Under the centre plate of a camera multirotor run two 12 mm payload tubes, and this part holds them up at one point along their length; 400 are needed a year. Taking the middle of the plate's underside as datum, the tubes lie 82.5 mm to either side and 56 mm below, each in a rubber grommet made for a 15 mm hole in a 6 mm wall, and the plate has 3.4 mm screw holes 25 mm to either side. In a hard landing each tube pulls down with 55 N.

The grommets ask for a 6 mm wall with two 15 mm holes, so the hanger is a flat profile of 6 mm aluminium 6061-T6, milled from plate. Folded sheet would need extra lips to give the grommets that thickness.

A bar 18 mm deep lies against the plate, and an arm slopes down from each end to a grommet. The whole is 187 mm wide and 67 mm high, with at least 3.5 mm round each hole. Two M3 threads, 8 mm deep, enter the top edge and leave 1.5 mm of metal on each side.

Those threads are the weakest section. There 55 N × 57.5 mm = 3.2 N m meets a section modulus of about 190 mm³, or 17 MPa. That leaves metal to spare, so a slot lightens each arm and another the bar. The bar's slot ends 8 mm short of the screw axes.

The part in build123d (millimetres):

```python
"""Rail hanger."""

import math
from functools import cache
from build123d import *

Y = Vector(0, 1, 0)
Z = Vector(0, 0, 1)
CUT = Mode.SUBTRACT
PITCH = {1.6: 0.35, 2: 0.4, 2.5: 0.45, 3: 0.5, 4: 0.7, 5: 0.8, 6.35: 1.27}
BOARD_Z = 410
RAIL_X = 82.5
RAIL_Z = 354
HANGER_T = 6
HANGER_SCREW_X = 25
GROMMET_D = 15


def rounding(before, corner, after):
    """Start, middle and end of the arc that rounds a corner; a sharp corner is its one point."""
    p = Vector(corner[:2])
    if len(corner) < 3 or not corner[2]:
        return [p]
    u, v = ((Vector(q[:2]) - p).normalized() for q in (before, after))
    half, r = math.radians(u.get_angle(v)) / 2, corner[2]
    return [p + u * r / math.tan(half), p + (u + v).normalized() * (r / math.sin(half) - r), p + v * r / math.tan(half)]


def outline(corners, plane=Plane.XY):
    """A sketch through corners (u, v), or (u, v, radius) where they are rounded."""
    bends = [rounding(corners[k - 1], c, corners[(k + 1) % len(corners)]) for k, c in enumerate(corners)]
    edges = []
    for last, bend in zip([bends[-1], *bends], bends):
        edges.append(Edge.make_line(last[-1], bend[0]))
        if len(bend) == 3:
            edges.append(Edge.make_three_point_arc(*bend))
    with BuildSketch(plane) as sketch:
        make_face(edges)
    return sketch.sketch


def slab(corners, plane, thickness, mode=Mode.ADD, both=False, taper=0):
    extrude(outline(corners, plane), thickness, dir=plane.z_dir, both=both, taper=taper, mode=mode)


def facing(point, way=Z):
    return Location(Plane(Vector(point), z_dir=way))


def rounds(d, points, way, length, mode=Mode.ADD):
    with Locations(*(facing(p, way) for p in points)):
        Cylinder(d / 2, length, align=(Align.CENTER, Align.CENTER, Align.MIN), mode=mode)


def drill(d, points, way, depth):
    rounds(d, points, way, depth, CUT)


def tap(d, points, way, depth):
    """Blind threads, with the core hole three pitches deeper."""
    drill(d, points, way, depth)
    drill(d - PITCH[d], points, way, depth + 3 * PITCH[d])


def about(size, middle=0):
    return (middle - size / 2, middle + size / 2)


@cache
def make_hanger():
    """Origin in the middle of its top face."""
    drop = RAIL_Z - BOARD_Z
    half = [(40, 0), (RAIL_X + 11, drop + 7, 8), (RAIL_X + 11, drop - 11, 10), (RAIL_X - 9, drop - 11, 8), (38, -18, 12)]
    with BuildPart() as part:
        slab([*half, *((-c[0], *c[1:]) for c in reversed(half))], Plane.XZ, HANGER_T / 2, both=True)
        with BuildSketch(Plane.XZ):
            for side in (1, -1):
                with Locations((side * 58, -29)):
                    SlotOverall(38, 6, rotation=-side * 48)
            with Locations((0, -9)):
                SlotOverall(34, 7)
        extrude(amount=HANGER_T, both=True, mode=CUT)
        drill(GROMMET_D, [(x, -HANGER_T, drop) for x in about(2 * RAIL_X)], Y, 2 * HANGER_T)
        tap(3, [(x, 0, 0) for x in about(2 * HANGER_SCREW_X)], -Z, 8)
    return part.part


result = make_hanger()
```
